- Function: first gear of a solar toy, on the shaft of a tiny motor.
- Datum: the axis of the face gear it drives, which the motor's axis crosses at right angles.
- Motor: 0.8 mm shaft ending 4.8 mm from the datum; a 2.2 mm bush begins at 9.1 mm.
- Driven gear: 36 face teeth, module 0.4, 20 degrees, from 7.1 to 7.85 mm. Tooth tips lie 1.36 mm from the motor's axis, gap floors 2.30 mm. It must turn 4.5 times slower than the motor.
- Surroundings: another wheel passes 2.5 mm to the side of the motor's axis, out to 7.6 mm from the datum. From 8.7 mm on, the shaft runs in a 5 mm hole.
- Duty: 12,000 rpm, 0.046 N mm at stall, dry.
- Quantity: 100,000 a year.

At 12,000 rpm, dry, with hardly any torque to spare, friction and wear matter more than strength: the tooth force is only 0.046 / 1.6 = 0.03 N. Acetal suits that, and it moulds well at this size.

The ratio of 4.5 against 36 teeth gives 8. A shift of 0.3 puts the tips at 2.10 mm radius: 0.2 mm above the gap floors and 0.4 mm clear of the wheel passing beside them.

The pinion is 4.1 mm long and ends flush with the shaft, so pressing both against a flat table sets its place. Its other end stops 0.2 mm short of the bush.

The bore is 0.012 mm under the shaft, with three ribs that crush, so the grip depends less on the bore's exact size. A 4.3 mm collar closes the motor end of the teeth, gives the gate a place, and clears the 5 mm hole by 0.35 mm all round.

CAD program (FreeCAD, mm):

```python
"""Motor pinion. z runs along the motor's axis toward the motor; z = 0 is the free end of the shaft, 4.8 mm from the datum."""

import FreeCAD as App
import Part
from FreeCAD import Vector
from math import acos, cos, degrees, pi, radians, sin, tan


def polar(radius, angle, z=0):
    return Vector(radius * cos(radians(angle)), radius * sin(radians(angle)), z)


CRUSH_RIB_D = 0.4
FINE = 0.4
PRESSURE_ANGLE = radians(20)
BACKLASH, PINION_ADDENDUM = 0.16, 0.94  # in modules
DEDENDUM = 1.45  # the fine teeth are long, and stay in mesh with all play taken up
MOTOR_PINION = (FINE, 8, 0.3)
MOTOR_SHAFT_D = 0.8
MOTOR_PINION_LENGTH = 4.1
MOTOR_COLLAR = 0.7
MOTOR_COLLAR_D = 4.3
MOTOR_PRESS, MOTOR_CRUSH = 0.012, 0.12  # wall and ribs of the pinion's bore


def socket(d, mouth, floor, lead):
    bore = Part.makeCylinder(d / 2, mouth + 0.05 - floor, Vector(0, 0, floor))
    return [bore, Part.makeCone(d / 2, d / 2 + lead, lead, Vector(0, 0, mouth - lead))]


def crush_rib(x, mouth, floor, across):
    """A round rib that grows out of a wall just inside the mouth, with a little draft."""
    shoulder = mouth - 0.75
    rib = Part.makeCone((across + 0.03) / 2, (across - 0.03) / 2, shoulder - floor, Vector(x, 0, floor))
    tip = Part.makeCone((across - 0.03) / 2, across / 6, 0.5, Vector(x, 0, shoulder))
    return rib.fuse(tip)


def crush_ribs(d, mouth, floor, tight, start=60):
    """The three ribs in the socket of a peg of diameter d."""
    across = min(CRUSH_RIB_D, d / 2)
    rib = crush_rib((d - tight + across) / 2, mouth, floor, across)
    return [rib.rotated(Vector(0, 0, 0), Vector(0, 0, 1), start + 120 * k) for k in range(3)]


def involute(angle):
    return tan(angle) - angle


def tooth_half(gear, r):
    """Half the angle that a tooth fills at radius r."""
    module, teeth, shift = gear
    base = module * teeth / 2 * cos(PRESSURE_ANGLE)
    return (pi / 2 + 2 * shift * tan(PRESSURE_ANGLE) - BACKLASH / 2) / teeth + involute(PRESSURE_ANGLE) - involute(acos(min(base / r, 1)))


def tip_radius(gear):
    return gear[0] * (gear[1] / 2 + gear[2] + PINION_ADDENDUM)


def toothed(gear, z):
    """The outline of an involute gear with a tooth on +x."""
    module, teeth, shift = gear
    root, tip = module * (teeth / 2 + shift - DEDENDUM), tip_radius(gear)
    start = max(module * teeth / 2 * cos(PRESSURE_ANGLE), root + 0.15 * module)
    middle = (2 * start + tip) / 3

    def spot(r, side, k):
        return polar(r, 360 * k / teeth + side * degrees(tooth_half(gear, r)), z)

    edges = []
    for k in range(teeth):
        edges += [
            Part.LineSegment(spot(root, -1, k), spot(start, -1, k)).toShape(),
            Part.Arc(spot(start, -1, k), spot(middle, -1, k), spot(tip, -1, k)).toShape(),
            Part.Arc(spot(tip, -1, k), spot(tip, 0, k), spot(tip, 1, k)).toShape(),
            Part.Arc(spot(tip, 1, k), spot(middle, 1, k), spot(start, 1, k)).toShape(),
            Part.LineSegment(spot(start, 1, k), spot(root, 1, k)).toShape(),
            Part.Arc(spot(root, 1, k), spot(root, 0, k + 0.5), spot(root, -1, k + 1)).toShape(),
        ]
    return Part.Wire(edges)


def spur(gear, z0, z1):
    return Part.Face(toothed(gear, z0)).extrude(Vector(0, 0, z1 - z0))


pinion = spur(MOTOR_PINION, 0, MOTOR_PINION_LENGTH - MOTOR_COLLAR)
collar = Part.makeCylinder(MOTOR_COLLAR_D / 2, MOTOR_COLLAR, Vector(0, 0, MOTOR_PINION_LENGTH - MOTOR_COLLAR))
pinion = pinion.fuse(collar).removeSplitter()
for tool in socket(MOTOR_SHAFT_D - MOTOR_PRESS, MOTOR_PINION_LENGTH, -1, 0.15):
    pinion = pinion.cut(tool)
pinion = pinion.multiFuse(crush_ribs(MOTOR_SHAFT_D, MOTOR_PINION_LENGTH, 0, MOTOR_CRUSH)).removeSplitter()

result = pinion
Part.show(result)
```
